- Task: keeps rain and fingers off a spring-driven cable drum on a truck. Removed for service.
- Datum: the drum's axis and middle plane.
- Drum: 130.6 mm across. A wrap of cable that jumps its groove reaches a radius of 66.6 mm.
- Drum supports: up to 29.5 mm each side of the middle plane, to 14 mm above the axis. Their screw heads: up to 31 mm each side, to 7 mm above the axis.
- Base: a steel channel whose floor is 70 mm below the axis, 77 mm wide inside and 188 mm long, with 7 mm holes on its centreline at 83.5 mm to each side of the axis.
- Two bolt heads on one channel wall, 81 mm each side of the axis and 48 mm below it, stand 9 mm in from the channel's outer face.
- The base is tilted 45° lengthwise; water collects at the low end.
- No load but its own weight, vibration and knocks; -20 to 60 °C.
- Needed: 3,000 a year.

A deep, closed shape at this volume pays for an injection mould. I choose black PA6-GF30, which is stiff enough in a 2 mm wall and stands the weather.

The hood follows the drum with an inside radius of 67 mm, so a jumped wrap still clears by 0.4 mm. Inside it is 63 mm wide at the axis, which leaves 0.4 mm beside the top of each screw head. All sides lean 1° so that it draws off its core upwards, and the outer edges are rounded 4 mm.

Its ends stop about 70 mm from the axis, short of the bolt heads in the channel's wall. A foot, 46 mm wide and 4 mm thick, runs on to the 7 mm bolt holes.

Two notches in the rim, 6 × 5 mm, open at the low end beside the foot. Without them the rim would hold water there. The core forms them, so they need no slide. A shallow sunk band on each face does need one.

The part in CadQuery (millimetres):

```python
"""Housing."""

from math import cos, radians, sin, tan
import cadquery as cq

FLOOR_Y = -70
BASE_HOLE = 7
CHANNEL_L = 188
FOOT_X = 83.5
HOUSING_R, HOUSING_W, HOUSING_WALL, HOUSING_EDGE, DRAFT = 69, 67, 2, 4, 1
FOOT_W, FOOT_T, CROWN_L, CROWN_W, BAND_R, BAND_DEPTH = 46, 4, 71, 44, (49, 61), 0.5
DRAIN_Z, DRAIN_W, DRAIN_H = 27, 6, 5
FLOOR = cq.Plane(origin=(0, FLOOR_Y, 0), xDir=(1, 0, 0), normal=(0, 1, 0))  # the channel's; z is the drum's axis, y points away from the floor and x toward the low end


def rounded_rect(length, width, radius):
    return cq.Sketch().rect(length, width).vertices().fillet(radius)


def housing_body(inset):
    """The hood's outside, or with inset its inside. It draws toward +y."""
    r, w, lean = HOUSING_R - inset, HOUSING_W / 2 - inset, tan(radians(DRAFT))
    tx, ty = r * cos(radians(DRAFT)), r * sin(radians(DRAFT))
    base = tx + (ty - FLOOR_Y) * lean
    low, high = 2 * FLOOR_Y, -2 * FLOOR_Y
    sides = (
        cq.Workplane("YZ")
        .workplane(offset=-CHANNEL_L / 2)
        .polyline([
            (low, -(w - lean * low)),
            (high, -(w - lean * high)),
            (high, w - lean * high),
            (low, w - lean * low),
        ])
        .close()
        .extrude(CHANNEL_L)
    )
    body = (
        cq.Workplane("XY")
        .workplane(offset=-HOUSING_W)
        .moveTo(tx, ty)
        .lineTo(base, FLOOR_Y)
        .lineTo(-base, FLOOR_Y)
        .lineTo(-tx, ty)
        .threePointArc((0, r), (tx, ty))
        .close()
        .extrude(2 * HOUSING_W)
        .intersect(sides)
        .edges()
        .filter(lambda e: abs(e.Center().z) > 1 and e.Center().y > FLOOR_Y + 1)
        .fillet(HOUSING_EDGE - inset)
    )
    crown = (
        cq.Workplane("XZ", origin=(0, r + 0.5, 0))
        .placeSketch(rounded_rect(CROWN_L - 2 * inset, CROWN_W - 2 * inset, 3.5 - inset))
        .extrude(20, taper=-2)
    )
    if inset:
        return body.union(crown)

    body = body.union(crown.faces(">Y").edges().fillet(1.5))
    # the crown's outline on the hood's round top
    top = body.faces("%CYLINDER").faces(cq.selectors.AreaNthSelector(-1)).val()
    return body.newObject(top.innerWires()[0].Edges()).fillet(0.8)


def housing_outside():
    foot = (
        cq.Workplane(FLOOR)
        .placeSketch(rounded_rect(CHANNEL_L, FOOT_W, 2))
        .extrude(FOOT_T, taper=DRAFT)
    )
    holes = (
        cq.Workplane(FLOOR)
        .workplane(offset=-FOOT_T)
        .pushPoints([(-FOOT_X, 0), (FOOT_X, 0)])
        .circle(BASE_HOLE / 2)
        .extrude(3 * FOOT_T)
    )
    foot_top = FLOOR_Y + FOOT_T
    part = (
        foot.cut(holes)
        .union(housing_body(0))
        .edges("|Z")
        .edges(cq.selectors.BoxSelector((-75, foot_top - 0.5, -1), (75, foot_top + 0.5, 1)))
        .fillet(1.5)
    )
    # a sunk band on each face
    face = cq.Plane(origin=(0, 0, HOUSING_W / 2), xDir=(1, 0, 0), normal=(0, tan(radians(DRAFT)), 1))
    band = (
        cq.Workplane(face)
        .workplane(offset=-BAND_DEPTH)
        .circle(BAND_R[1])
        .circle(BAND_R[0])
        .extrude(2 * BAND_DEPTH)
    )
    return part.cut(band).cut(band.mirror("XY"))


def drains():
    """A notch in the hood's rim each side of its lower foot, where water gathers on the tilted channel."""
    return (
        cq.Workplane(FLOOR)
        .pushPoints([(HOUSING_R, -DRAIN_Z), (HOUSING_R, DRAIN_Z)])
        .rect(4 * HOUSING_WALL, DRAIN_W)
        .extrude(DRAIN_H, taper=3)
        .edges("|X")
        .edges(">Y")
        .fillet(HOUSING_WALL)
    )


result = housing_outside().cut(housing_body(HOUSING_WALL)).cut(drains())
```
